Plastic forks that hold a drone's folded arms are bolted to a round 20 mm brace tube with a 1.5 mm wall, and a seat is needed on both sides of the tube at each fork, between the tube and either the fork's flat foot or the screw heads. With the tube's axis as datum, both flat faces lie 13 mm from it, and two M4 bolts cross the tube 24 mm apart. Freeing an arm pulls the fork with up to 55 N, which puts about 4.5 N·m on the pair of bolts; the seats live outdoors in spray, and at eight in each aircraft 2,400 are needed a year.

Flat parts bolted straight to a round tube would touch it along a line and dent the thin wall. The saddle turns the round side into a flat one.

It is a block of 44 × 18 mm with a 20 mm hollow, whose bottom lies 3 mm from the flat back. At 6.5 mm high, it wraps about 99° of the tube, so it can't roll off as the bolts tighten. The 4.5 N·m over 24 mm puts about 190 N on a bolt, which the 44 mm length spreads along the tube.

Since both sides of the tube ask for the same thing, one symmetrical shape serves both. At 2,400 a year it pays for a small mould. PA6-GF30 is stiff enough under the screws and doesn't rust. Hollow and holes all open in one direction, and the sides have 2° of draft, so the mould needs no slides.

The model, in FreeCAD:

```python
"""Fork saddle. Its flat back lies on z = 0, and the brace runs along x in its hollow."""

import math

import FreeCAD as App
import Part
from FreeCAD import Vector

BRACE_D = 20
FORK_BOLTS = (180, 204)
SADDLE_H = 13
X = Vector(1, 0, 0)
Z = Vector(0, 0, 1)
BOTH = (1, -1)


def outline(x, y, radius, z):
    """A closed wire at height z, reaching to +-x and +-y, with rounded corners."""
    cx, cy = x - radius, y - radius
    return Part.Wire([
        Part.makeLine(Vector(x, -cy, z), Vector(x, cy, z)),
        Part.makeCircle(radius, Vector(cx, cy, z), Z, 0, 90),
        Part.makeLine(Vector(cx, y, z), Vector(-cx, y, z)),
        Part.makeCircle(radius, Vector(-cx, cy, z), Z, 90, 180),
        Part.makeLine(Vector(-x, cy, z), Vector(-x, -cy, z)),
        Part.makeCircle(radius, Vector(-cx, -cy, z), Z, 180, 270),
        Part.makeLine(Vector(-cx, -y, z), Vector(cx, -y, z)),
        Part.makeCircle(radius, Vector(cx, -cy, z), Z, 270, 360),
    ])


def rod(at, along, d, length):
    return Part.makeCylinder(d / 2, length, Vector(*at), along)


FORK_PITCH = FORK_BOLTS[1] - FORK_BOLTS[0]

inset = 6.5 * math.tan(math.radians(2))
part = Part.makeLoft(
    [outline(22, 9, 2, 0), outline(22 - inset, 9 - inset, 2 - inset, 6.5)], True, True
)
part = part.cut(rod((-30, 0, SADDLE_H), X, BRACE_D, 60))
for k in BOTH:
    part = part.cut(rod((k * FORK_PITCH / 2, 0, 0), Z, 4.5, 10))

result = part
Part.show(result)
```
